Between a wafer flipper's two towers sit its motor, valve and electronics. Design their cover. Datum: top of the base plate, under the middle of the flip axis; x along the axis, y rearward, z up, in mm.

- Towers: flat inner faces at x ±115.
- Gussets against them: y −18 to 48, tops at z 79.1, with M4 threads at x ±103, y −4 and 26.
- 25-way plug at x −47.5, z 63: flange 53 × 12.5, its bracket's face at y 49.8, its shell standing out to y 56.8.
- Air inlet at x −47.5, z 11: collar 15 in diameter, reaching y 52.5.
- An upward-looking wafer sensor in an M16 bush at x 18.5, y 30.5.
- The aligner's plate in front ends at y −32. Its disc, 184 in diameter, reaches back over the cover to y −12, with its underside at z 154.

Plug and inlet stay on the base when the cover comes off. It is in full view below the wafers and is wiped with alcohol. Forty a year.

The towers already close both ends, so a sheet folded twice into a U is enough. It is 0.91 mm 304 stainless, laser-cut, bent and polished; alcohol doesn't harm it. It stays 0.6 mm off each tower and 0.3 mm off the base.

The plug decides how it goes on. Its shell reaches 6.7 mm past the inside of the rear wall, so the cover can't drop straight down. It is lowered 8 mm behind its place and then pushed forward over plug and inlet. That needs room at the front: the front wall's inside lies 9.1 mm ahead of the gussets, which leaves 1.1 mm while the cover is back.

The cover goes on before the aligner. To pass over the gussets its top must rise to z 158.8, but the aligner's disc overhangs the front wall by 8 mm even while the cover is back, and would stop it at z 154 if it were kept level. To take the cover off later, draw it back 8 mm, lift it level until its top is at z 152, tip the top 7° rearward and lift on. Tipping takes the top edge back 9.7 mm, clear of the disc. The front wall then reaches only 6.8 mm below the gussets' tops, so the tilt uses 0.8 of the 1.1 mm there; the rear wall dips to z 62.7, 0.7 mm behind the plug's shell. The disc stays on.

The plug's window, 57 × 15 mm, leaves 2 mm at the ends of the flange and 1.25 mm above and below. The inlet's 18 mm hole leaves 1.5 mm round the collar.

The top rests on the gussets and is held by four M4 screws. A 16.3 mm hole takes the sensor's bush.

The model, in CadQuery:

```python
"""Box cover."""

import cadquery as cq

SHEET = 0.91
SHEET_BEND = 1
SEAM = 0.3  # between a cover and what it meets
CLEAR = {2: 2.4, 2.5: 2.9, 3: 3.4, 4: 4.5, 5: 5.5, 6: 6.6, 8: 9}
BASE_T = 16
TOWER_X = 115  # inner faces
GUSSET_T = 24
GUSSET_X = TOWER_X - GUSSET_T / 2
BOX_FRONT, BOX_BACK, BOX_H = -28, 51, 80
BOX_X = TOWER_X - 2 * SEAM
BOX_SCREWS = (-4, 26)
SONAR_AT = (18.5, 30.5)
BUSH_THREAD = 16
BUSH_HOLE = BUSH_THREAD + 0.3
PORT_X, PLUG_Z, INLET_Z = -47.5, 79, 27
PLUG_WINDOW, INLET_HOLE = (57, 15, 1), 18


def block(front, back, top, radius):
    """A block as long as the cover, its two long top edges rounded."""
    return (
        cq.Workplane(origin=(0, front, SEAM))
        .box(2 * BOX_X, back - front, top - SEAM, centered=(True, False, False))
        .edges("|X and >Z")
        .fillet(radius)
    )


outer, front, back = SHEET_BEND + SHEET, BOX_FRONT + SHEET, BOX_BACK - SHEET
cover = block(BOX_FRONT, BOX_BACK, BOX_H, outer).cut(block(front, back, BOX_H - SHEET, SHEET_BEND))

cover = (
    cover.copyWorkplane(cq.Workplane("XY", origin=(0, 0, BOX_H)))
    .pushPoints([(x, y) for x in (-GUSSET_X, GUSSET_X) for y in BOX_SCREWS])
    .hole(CLEAR[4], 2)
    .copyWorkplane(cq.Workplane("XY", origin=(0, 0, BOX_H)))
    .pushPoints([SONAR_AT])
    .hole(BUSH_HOLE, 2)
)

width, height, corner = PLUG_WINDOW
window = (
    cq.Workplane("XZ", origin=(PORT_X, BOX_BACK, PLUG_Z - BASE_T))
    .rect(width, height)
    .extrude(SHEET)
    .edges("|Y")
    .fillet(corner)
)
inlet = (
    cq.Workplane("XZ", origin=(PORT_X, BOX_BACK, INLET_Z - BASE_T))
    .circle(INLET_HOLE / 2)
    .extrude(SHEET)
)

result = cover.cut(window).cut(inlet)
```
